- Job: closes the underside of a bench shaker's enclosure and joins it to the drive.
- Datum: panel centre; x right, y rear.
- Enclosure: 295 × 280 mm outside. Its front and rear walls are 278 mm apart inside. Flanges at both ends rest on the panel from x = ±134.5 outwards, with M3 nuts at (±140, ±65). Welding scatters these nuts slightly.
- A 4 mm steel drive base lies on top. Feet below are screwed into it with M4 at (±126, −92) and (±126, 122).
- Three bearing wells at (0, 40) and (±70, −50) take M4 screws from below, three each on a 30 mm circle, the first towards +y.
- M4 screw ends come down through the base at (±39, −78) and (±39, −48), and reach 1.5 mm below it.
- Room above: the motor ends 1 mm over the panel.
- Load: 11 kg in all, carried by base and feet. The 6 kg product is lifted by its enclosure.
- Environment: damp benches, ethanol wipes.
- Quantity: 1,500 a year.

In use the drive base carries the weight to the feet. The panel closes the box and, when the shaker is lifted, hangs the drive from the enclosure's four screws. It is galvanised DX51D sheet, 1 mm thick, which needs no paint. It is laser cut and bent.

The floor is 290 mm wide. Upstands 10 mm high along the front and rear stiffen it and guide the enclosure on. They stand 277 mm apart outside, which leaves 0.5 mm at each wall. They are 264 mm long, so they end 2.5 mm short of the enclosure's end flanges.

All M4 screws get 4.5 mm holes. The four M3 enclosure screws get 4 mm holes, whose 0.5 mm of play all round takes up the scatter of the nuts. Nothing rises from the floor under the motor.

The model, in CadQuery:

```python
"""Bottom panel."""

import math
import cadquery as cq

M4_CLEAR = 4.5
SHEET = 1
BEND_R = 1
COVER_HOLE = 4
COVER_SCREWS = [(x, y) for x in (-140, 140) for y in (-65, 65)]
FEET = [(x, y) for x in (-126, 126) for y in (-92, 122)]
PANEL_W, PANEL_D, PANEL_RIM, PANEL_RIM_W = 290, 277, 10, 264
CRANKS = [(0, 40), (-70, -50), (70, -50)]  # the driven one first
WELL_PCD = 30
CENTRES = 103  # from the first bearing well forward to the motor's shaft
BRACKET_SCREWS = [(x, y) for x in (-39, 39) for y in (-15, 15)]
MOTOR_AT = (CRANKS[0][0], CRANKS[0][1] - CENTRES)


def circle_of(pcd, count, start=90):
    return [(pcd / 2 * math.cos(a), pcd / 2 * math.sin(a)) for a in (math.radians(start + 360 * k / count) for k in range(count))]


WELL_SCREWS = circle_of(WELL_PCD, 3)
AT_WELLS = [(x + u, y + v) for x, y in CRANKS for u, v in WELL_SCREWS]
AT_BRACKET = [(MOTOR_AT[0] + x, MOTOR_AT[1] + y) for x, y in BRACKET_SCREWS]


def channel_block(inset, r):
    """A block as long as the rim, inset from the outside of the bent sheet, with its lower long edges rounded."""
    return (
        cq.Workplane("XY", origin=(0, 0, inset))
        .box(PANEL_RIM_W, PANEL_D - 2 * inset, PANEL_RIM - inset, centered=(True, True, False))
        .edges("|X and <Z")
        .fillet(r)
    )


rim = channel_block(0, BEND_R + SHEET).cut(channel_block(SHEET, BEND_R))

floor = (
    cq.Workplane("XY")
    .box(PANEL_W, PANEL_D - 2 * (BEND_R + SHEET) - 1, SHEET, centered=(True, True, False))
    .edges("|Z")
    .fillet(3)
)

holes = (
    cq.Workplane("XY")
    .pushPoints(COVER_SCREWS)
    .circle(COVER_HOLE / 2)
    .pushPoints(FEET + AT_WELLS + AT_BRACKET)
    .circle(M4_CLEAR / 2)
    .extrude(SHEET)
)

result = floor.union(rim).cut(holes)
```
